This rod joins the piston of a 10 mm air cylinder to a sliding table. Positions are in mm behind the seat of the inner table nut.
- Table end: two M3 nuts, the inner one stopped by the seat. They are locked at 0.3 N m, and the rod must be held from its outer end meanwhile. Nothing may stand more than 9.9 ahead of the seat.
- A bush of 4.0 bore and a lip seal run on the rod between 7.1 and 43.9.
- The rod goes in through that seal, table end first. The free lip is 3.65 across and must not be cut.
- Piston end: a magnet holder of 3.05 bore and 3.75 length is clamped against a stop at 45.9 by the piston, which has a blind M3 thread, 5.3 deep.
- Load: 200 N either way at the end knocks.
- Volume: 10,000 a year.

A lip seal needs a smooth surface that doesn't rust, so the rod is stainless 303, turned, then centreless ground to 3.95 and polished.

Everything ahead of the running surface must pass a 3.65 lip. The thread is M3 and the neck that seats the nut is 3.5. A 30° cone then opens the lip to full diameter.

A relief, 2.3 across and 1.3 long, lets the nut reach its seat. It is the section most stressed in tension. Locking at 0.3 N m pulls about 0.3 / (0.2 × 0.003) = 500 N, and with the knock that is 700 / 4.15 = 169 MPa in tension.

A 1.5 mm hexagon socket in the outer end holds the rod for tightening. The end stops 9.5 ahead of the seat, inside the limit.

At 45.9 the rod steps down to M3. The shoulder stops the holder, and the stub reaches 4.5 mm into the piston, one and a half diameters.

The part in build123d (millimetres):

```python
"""Piston rod, built along Z from its outer end at z = 0 toward the piston; the inner nut's seat is at z = 9.5."""

import math
from build123d import *

STROKE = 30  # as sold: +1 / 0
OVERSTROKE = 0.4  # with the bumpers' give, it puts the stroke in the middle of that band
TRAVEL = STROKE + OVERSTROKE
ROD = 4
M3 = 3
DRILL_POINT = 140  # carbide drills
SEAL_LEAD_ANGLE = 30  # to the axis: the seals' lead-ins on bore, rod and cover
STUD_L = 3
TIP_H = 1.3
FRONT_T = 7.5
HOME_GAP = STUD_L + TIP_H  # front leg to body, retracted: the whole stroke is run when it touches the stop
TABLE_X = -(TRAVEL + HOME_GAP + FRONT_T)
FRONT_WALL = 11.6  # it carries the rod's seal and bush, which both go in through the bore
ROD_D = ROD - 0.05  # as ground
ROD_TIP = 0.4  # behind the table's front face
ROD_CHAMFER = 0.4  # both ends are M3: to below the threads' roots
ROD_KEY, ROD_SOCKET = 1.5, 1.6  # hexagon socket in the outer end: a key holds the rod while piston and nuts go on
ROD_PILOT, ROD_PILOT_DEPTH = 1.55, 2.2
RELIEF_D, RELIEF_L = 2.3, 1.3  # behind the outer thread
NECK_D = 3.5  # the inner nut's shoulder; like the thread, it is thinner than the rod seal's lip
NECK_L = 1.2
NUT_T = 2.4
BUMPER_T = 2
MAGNET_T = 2
WASHER_T = 1
WASHER_SQUEEZE = 0.25
HOLDER_FLANGE = 1
STUB_ENGAGED = 1.5 * M3
EDGE = 0.1  # broken edge at the socket's mouth
HOLDER_X = FRONT_WALL + BUMPER_T
HOLDER_L = HOLDER_FLANGE + MAGNET_T + WASHER_T - WASHER_SQUEEZE
PISTON_X = HOLDER_X + HOLDER_L
ROD_X = TABLE_X + ROD_TIP
ROD_NECK = FRONT_T + NUT_T - ROD_TIP
ROD_THREAD = ROD_NECK - RELIEF_L
ROD_SHOULDER = HOLDER_X - ROD_X
ROD_L = PISTON_X + STUB_ENGAGED - ROD_X


def point_length(d):
    """Height of a drill's point."""
    return d / 2 / math.tan(math.radians(DRILL_POINT / 2))


def lead_length(large, small):
    """Length of a seal's lead-in between two diameters."""
    return (large - small) / 2 / math.tan(math.radians(SEAL_LEAD_ANGLE))


def hole(*steps, mouth=0.0, pointed=True):
    """The room of a stepped hole that goes down from z = 0; steps are (diameter, depth)."""
    outline, top = [(0, 0), (steps[0][0] / 2 + mouth, 0)], mouth
    for d, depth in steps:
        outline += [(d / 2, -top), (d / 2, -depth)]
        top = depth
    outline.append((0, -top - pointed * point_length(steps[-1][0])))
    with BuildPart(mode=Mode.PRIVATE) as room:
        with BuildSketch(Plane.XZ):
            Polygon(*dict.fromkeys(outline), align=None)
        revolve(axis=Axis.Z)
    return room.part


def on(points, outward):
    """Planes at points of a face, with z out of the metal."""
    return [Plane(origin=p, z_dir=outward).location for p in points]


def circles(part, radius, z=None):
    """The round edges of that radius on a turned piece, at one height or at all."""
    return [e for e in part.edges().filter_by(GeomType.CIRCLE) if abs(e.radius - radius) < 1e-4 and (z is None or abs(e.arc_center.Z - z) < 1e-4)]


neck_end = ROD_NECK + NECK_L
with BuildPart() as rod:
    with BuildSketch(Plane.XZ):
        Polygon(
            (0, 0), (M3 / 2, 0), (M3 / 2, ROD_THREAD), (RELIEF_D / 2, ROD_THREAD), (RELIEF_D / 2, ROD_NECK),
            (NECK_D / 2, ROD_NECK), (NECK_D / 2, neck_end), (ROD_D / 2, neck_end + lead_length(ROD_D, NECK_D)),
            (ROD_D / 2, ROD_SHOULDER), (M3 / 2, ROD_SHOULDER), (M3 / 2, ROD_L), (0, ROD_L), align=None)
    revolve(axis=Axis.Z)
    chamfer(circles(rod, M3 / 2, 0) + circles(rod, M3 / 2, ROD_L), ROD_CHAMFER)
    with Locations(on([(0, 0, 0)], (0, 0, -1))):
        add(hole((ROD_PILOT, ROD_PILOT_DEPTH), mouth=EDGE), mode=Mode.SUBTRACT)
    with BuildSketch():
        RegularPolygon(ROD_KEY / 2, 6, major_radius=False)
    extrude(amount=ROD_SOCKET, mode=Mode.SUBTRACT)

result = rod.part
```
